An idler gear in a slide conveyor needs a fixed axle on the drive plate. The plate is aluminium, 4 thick, with a 6.0 mm through hole. Behind it less than 2 is free before the next part.

The gear is acetal, 6 wide, with a 6.1 bore. Its teeth must run from 1 to 7 outside the plate's outer face, to line up with the other gears. It is put on from outside after the axle is in place, because the fitter has to turn it to phase the train, and it must come off again for service.

The gear turns at about 0.4 rpm, unlubricated. A jammed slide loads the axle sideways with about 40 N at the middle of the gear. Methanol vapour and damp air are present. There are two in each machine: 2,000 a year.

A plain stud, pressed into the plate and closed by a clip, lets the gear go on last and come off again. It is turned from stainless 303, which machines freely and won't rust under a dry-running gear.

The shank is 6.04 across for the 6.0 hole, with a chamfer to lead it in. It ends flush with the back of the plate. A shoulder 10 across stops it at the right depth. Being 0.9 thick, it also sets the gear's distance from the plate.

The journal is 5.9, for 0.2 of play in the bore. A groove 4 across and 0.75 wide starts 7.2 from the plate, so with its clip in place the gear has 7.2 − 0.9 − 6 = 0.3 of end play.

The bending stress at the plate's face is 40 N × 4 mm / 21.6 mm³ = 7 MPa, so the bore sets the diameter, not strength.

The part in CadQuery (millimetres):

```python
"""Idler stud."""

import cadquery as cq

CLIP_D = 4
STUD_OUTLINE = [(2.7, -4), (3.02, -3.5), (3.02, 0), (5, 0), (5, 0.9), (2.95, 0.9), (2.95, 7.2), (CLIP_D / 2, 7.2), (CLIP_D / 2, 7.95), (2.95, 7.95), (2.95, 9.2), (2.65, 9.5)]
outline = STUD_OUTLINE
bore = 0

result = (
    cq.Workplane("XZ")
    .polyline([(bore / 2, outline[0][1]), *outline, (bore / 2, outline[-1][1])])
    .close()
    .revolve(360, (0, 0), (0, 1))
)
```
